Behind the hull of a tracked cart, this part carries a 14 kg battery, 156 by 380 by 112 mm, whose foot has holes for M6 screws at 70 by 398 mm, and forms the lower part of a box whose lid covers top and back and whose ends stand 385 mm from the centre plane. From the hull's rear wall, the floor and the centre plane, M8 threads lie at 130 mm on both sides, 135 and 172 mm high, plug sockets of 32 and 16 mm lie 208 and 178 mm to the right at heights of 141 and 170, and each track with its fork reaches 125 mm back and 170 high from 247 mm outwards. The box may reach 200 mm back and must stay below a load face at 243 mm; it gets wet, one fitter must be able to hang it, and 120 are needed a year.

One 2 mm sheet of 304 gives front wall, floor and a low rear lip with two bends. Stainless needs no paint inside. The lip is only 22 mm high, because the lid closes the back; it stiffens the floor's edge and takes four nuts for the lid's screws.

The floor lies 115 mm above the ground, and the front wall rises to 232 mm. Outside 245 mm from the centre, the sheet is cut away up to a height of 176 and back to 133 mm, so track and fork stay clear. A strip of floor behind them and a strip of wall above them run on to the box's ends.

The two upper screw holes are keyholes: a 16 mm hole passes the screw's head, 12 mm below its final place. One person can hang the box on two screws and then tighten all four.

Windows of 36 and 20 mm leave 2 mm round the sockets. Four nuts pressed into the floor hold the battery.

Two 8 mm holes drain the floor. They lie in the strips behind the tracks, clear of the battery, 154 mm behind the hull's rear wall and 300 mm to each side of the centre. Without them, once the ends, and the arches over the tracks, are welded on, water that gets in could stand up to 20 mm deep behind the lip and round the battery.

CAD program (CadQuery, mm):

```python
"""Box tub. Front wall, floor and rear lip, cut away at both ends for the tracks.

x points forward, and the hull's rear wall is at x = -247; y = 0 is the centre plane, with left positive; z = 0 is the ground.
"""

import cadquery as cq

SIDES = (-1, 1)  # right, left
DECK_REAR = -247
BOX_REAR, BOX_Y, BOX_Z, BOX_TOP, BOX_T = -424, 387, 115, 236, 2
BOX_IN_Y = BOX_Y - BOX_T
ARCH_X, ARCH_Y, ARCH_Z = -380, 243, 176
TUB_LIP, LIP_SCREW_Z, LIP_SCREW_Y = 22, 128, (-300, -100, 100, 300)
BOX_SCREWS = [(y, z) for y in (-130, 130) for z in (135, 172)]
KEYHOLE_D, KEYHOLE_DROP = 16, 12  # the box hangs on its two upper screws until all four are tight
POWER_SOCKET = ((-208, 141), 32)
SIGNAL_SOCKET = ((-178, 170), 16)
BATTERY_AT = (-335, 32)
BATTERY_SCREWS = (70, 398)
TUB_DRAIN_D, TUB_DRAIN_X, TUB_DRAIN_Y = 8, -401, 300  # in the strips of floor behind the tracks
CLEAR = {3: 3.4, 4: 4.5, 5: 5.5, 6: 6.6, 8: 9, 10: 11, 12: 13, 16: 17}
CLINCH = {3: (4.2, 6.3, 1.5), 4: (5.4, 7.9, 2), 5: (6.4, 8.7, 2), 6: (8.7, 11, 4)}  # shank, body, height


def corners_of(size, centre=(0, 0)):
    return [(centre[0] + i * size[0] / 2, centre[1] + j * size[1] / 2) for i in SIDES for j in SIDES]


LIP_X, TUB_TOP = BOX_REAR + BOX_T, BOX_TOP - 2 * BOX_T
BATTERY_HOLES = corners_of(BATTERY_SCREWS, BATTERY_AT)


def tub_openings():
    """In the front wall, as (y, z): screw holes below, keyholes above, and a window for each plug."""
    holes = (
        cq.Workplane("YZ", origin=(DECK_REAR, 0, 0))
        .pushPoints(BOX_SCREWS[::2])
        .circle(CLEAR[8] / 2)
        .extrude(-BOX_T)
        .pushPoints([(y, z - KEYHOLE_DROP / 2) for y, z in BOX_SCREWS[1::2]])
        .slot2D(KEYHOLE_DROP + CLEAR[8], CLEAR[8], 90)
        .extrude(-BOX_T)
        .pushPoints([(y, z - KEYHOLE_DROP) for y, z in BOX_SCREWS[1::2]])
        .circle(KEYHOLE_D / 2)
        .extrude(-BOX_T)
    )
    for at, d in (POWER_SOCKET, SIGNAL_SOCKET):
        holes = holes.pushPoints([at]).circle(d / 2 + 2).extrude(-BOX_T)
    return holes


BEND = 2 * BOX_T  # outside radius; the inside radius is BOX_T
tub = (
    cq.Workplane("XZ")
    .moveTo(DECK_REAR, TUB_TOP)
    .lineTo(DECK_REAR, BOX_Z + BEND)
    .tangentArcPoint((DECK_REAR - BEND, BOX_Z), relative=False)
    .lineTo(LIP_X + BEND, BOX_Z)
    .tangentArcPoint((LIP_X, BOX_Z + BEND), relative=False)
    .lineTo(LIP_X, BOX_Z + TUB_LIP)
    .lineTo(LIP_X + BOX_T, BOX_Z + TUB_LIP)
    .lineTo(LIP_X + BOX_T, BOX_Z + BEND)
    .tangentArcPoint((LIP_X + BEND, BOX_Z + BOX_T), relative=False)
    .lineTo(DECK_REAR - BEND, BOX_Z + BOX_T)
    .tangentArcPoint((DECK_REAR - BOX_T, BOX_Z + BEND), relative=False)
    .lineTo(DECK_REAR - BOX_T, TUB_TOP)
    .close()
    .extrude(BOX_IN_Y, both=True)
)

arches = (
    cq.Workplane("XY")
    .pushPoints([(ARCH_X / 2, s * (ARCH_Y + BOX_T + BOX_Y / 2)) for s in SIDES])
    .rect(-ARCH_X, BOX_Y)
    .extrude(ARCH_Z)
)
lip_holes = (
    cq.Workplane("YZ", origin=(LIP_X + BOX_T, 0, 0))
    .pushPoints([(y, LIP_SCREW_Z) for y in LIP_SCREW_Y])
    .circle(CLINCH[4][0] / 2)
    .extrude(-BOX_T)
)
floor_holes = (
    cq.Workplane("XY", origin=(0, 0, BOX_Z))
    .pushPoints(BATTERY_HOLES)
    .circle(CLINCH[6][0] / 2)
    .extrude(BOX_T)
    .pushPoints([(TUB_DRAIN_X, s * TUB_DRAIN_Y) for s in SIDES])
    .circle(TUB_DRAIN_D / 2)
    .extrude(BOX_T)
)

result = tub.cut(arches).cut(tub_openings()).cut(lip_holes).cut(floor_holes)
```
